Top of a ceiling fan filter unit, 3,000 a year. It closes the pressure chamber, carries the fan, and a fitter kneels on it (1,110 N). Air: 5 to 40 °C.

Positions are x/y in mm from its centre, x lengthwise:
- Walls: 1,205 x 595 outside. They carry its underside; a gasket touches it about 11 inside their faces. M4 nuts 22 below the top face, at x 0, ±310 and y ±100.
- Inlet ring: bend 230 across; four M4 studs at ±89.1/±89.1.
- Prefilter housing: 3.2 rivets, five per row at 105 pitch, rows at y ±240.5 and x ±244.
- Stiffeners below: 104 wide, centred on x ±333; M4 studs 36 either side, at y ±240.
- Fan posts: M6, ±320/±240.
- Electrical box: 3.2 rivets at x -369, -297 and y -72, 260; M16 sockets -333/-55, -333/185; M4 earth studs -296/32, -280/-45.
- Eyebolt inserts: 9.9 across, ±574/±272.

Module: 1,219 x 610, including 2.2 screw heads.

The fitter sets the thickness. The widest free part is 217 mm, from a stiffener's edge to the end wall. With 1,110 N in the middle of a strip 300 mm wide, 3 mm sheet sees 1,110 x 217 / 4 / (300 x 3² / 6) = 134 MPa. 5052-H32 yields at 160 MPa or more. At 2 mm it would be 301 MPa, and the lid would stay bent.

It is laser cut and folded into a tray with a 40 mm skirt, so it needs no press tool. At 1,213 x 603 mm outside, the skirt has 1 mm of play round the walls, and the screw heads reach 1,217.4 x 607.4 mm, inside the module.

The skirt's slots are 6.5 x 5.5 mm. Round an M4 screw they allow 1.25 mm to either side, which covers that play.

The 7 mm reliefs at the corners lie outside the gasket, so they can stay open. The 232 mm intake clears the ring's bend by 1 mm all round.

The part in build123d (millimetres):

```python
"""Lid."""

from math import cos, radians, sin
from build123d import *

SHEET, THICK = 1.5, 3  # the lid is walked on; every bend has an inside radius of one thickness
SEAM = 0.2
RELIEF = 1
RIVET_HOLE = 3.3
CLEAR = {3: 3.4, 4: 4.5, 5: 5.5, 6: 6.6}
STUD_HOLE = 4
FOOT_L, FOOT_W, TOE = 1210, 600, 2.5  # the filter frame's foot lies on 1 1/2 or 2 in tees and carries the walls
LENGTH, WIDTH = FOOT_L - 2 * TOE, FOOT_W - 2 * TOE
SKIRT, TOP, LID_PLAY = 40, 238, 1  # with its screw heads, the lid stays inside the grid's 1219 x 610 module
LID_L, LID_W = (size + 2 * (LID_PLAY + THICK) for size in (LENGTH, WIDTH))
SKIRT_X, SKIRT_Y, SKIRT_Z = (-310, 0, 310), 100, 216
SKIRT_SLOT = (6.5, 5.5)
INSERT_AT, INSERT_D = (574, 272), 9.9
POST_AT, CHANNEL_X, CHANNEL_RIVETS = (320, 240), 333, 72
RING_PCD = 252
INTAKE_D = 232
HOUSING_L = 520
HOUSING_W = 513
FOOT_RIVETS = [(105 * k, 16) for k in range(-2, 3)]
BOX_RIVET_Y = (-72, 260)
SOCKETS = [(-333, -55), (-333, 185)]
SOCKET_D = 16
EARTHS = [(-296, 32), (-280, -45)]
BASE = (Align.CENTER, Align.CENTER, Align.MIN)
FLIP = Rot(180, 0, 0)
HALVES = [Rot(0, 0, 0), Rot(0, 0, 180)]


def corners(x, y):
    return [(x, y), (-x, y), (-x, -y), (x, -y)]


def bolt_circle(d):
    return corners(d / 2 * cos(radians(45)), d / 2 * sin(radians(45)))


def rivet_pairs(x, *rows):
    return [(x + side * CHANNEL_RIVETS / 2, y) for y in rows for side in (-1, 1)]


BOX_RIVETS = rivet_pairs(-CHANNEL_X, *BOX_RIVET_Y)
STIFFENER_HOLES = rivet_pairs(0, -POST_AT[1], POST_AT[1])
LID_STUDS = [(side * CHANNEL_X + x, y) for side in (-1, 1) for x, y in STIFFENER_HOLES]
HOUSING_SIDE, HOUSING_END = Pos(0, -HOUSING_W / 2, TOP), Pos(HOUSING_L / 2, 0, TOP) * Rot(0, 0, 90)
HOUSING_RIVETS = [half * wall * Pos(x, y, -THICK) * FLIP
                  for half in HALVES for wall in (HOUSING_SIDE, HOUSING_END) for x, y in FOOT_RIVETS]


def folded(points, t=SHEET, radius=None):
    """Section of folded sheet, which lies to the left of the line through the points."""
    with BuildSketch() as section:
        with BuildLine():
            Polyline(*points)
            offset(amount=t, side=Side.LEFT, kind=Kind.INTERSECTION)
        make_face()
        for before, corner, after in zip(points, map(Vector, points[1:]), points[2:]):
            turn = 1 if (corner - before).cross(Vector(after) - corner).Z > 0 else -1
            outside, inside = section.vertices().sort_by_distance(corner)[:2][::turn]
            fillet(inside, radius or t)
            fillet(section.vertices().sort_by_distance(outside)[0], (radius or t) + t)
    return section.sketch


def walls(width, height, lip=0, t=SHEET):
    """Section of two facing walls of a tray, with or without lips turned inward."""
    x = width / 2
    wall = folded([(x - 2 * t - RELIEF, 0), (x, 0), (x, height)] + ([(x - lip, height)] if lip else []), t)
    return wall + wall.mirror(Plane.YZ)


def tray_floor(length, width, t=SHEET):
    """Joins the walls by a floor, with a relief at each corner."""
    with Locations(*corners(length / 2, width / 2)):
        Box(*[2 * (2 * t + RELIEF)] * 3, mode=Mode.SUBTRACT)
    Box(length - 4 * t - 2 * RELIEF, width - 4 * t - 2 * RELIEF, t, align=BASE)


def pierce(places, d):
    """Upright holes through the piece that is being built."""
    with Locations(*places):
        Cylinder(d / 2, LENGTH, mode=Mode.SUBTRACT)


with BuildPart() as lid:
    extrude(Plane.XZ * walls(LID_L, SKIRT, t=THICK), LID_W / 2 - THICK - SEAM, both=True)
    extrude(Plane.YZ * walls(LID_W, SKIRT, t=THICK), LID_L / 2 - THICK - SEAM, both=True)
    tray_floor(LID_L, LID_W, THICK)  # its corner reliefs lie outside the gasket and stay open
    mirror(about=Plane.XY, mode=Mode.REPLACE)
    pierce([(0, 0)], INTAKE_D)
    pierce(bolt_circle(RING_PCD) + LID_STUDS + EARTHS, STUD_HOLE)
    pierce(corners(*INSERT_AT), INSERT_D)
    pierce(corners(*POST_AT), CLEAR[6])
    pierce(BOX_RIVETS + HOUSING_RIVETS, RIVET_HOLE)
    pierce(SOCKETS, SOCKET_D + 0.3)
    for plane, places in [(Plane.XZ, SKIRT_X), (Plane.YZ, (-SKIRT_Y, SKIRT_Y))]:
        with BuildSketch(plane), Locations(*[(at, SKIRT_Z - TOP) for at in places]):
            SlotOverall(*SKIRT_SLOT)
        extrude(amount=LID_L, both=True, mode=Mode.SUBTRACT)

result = lid.part
```
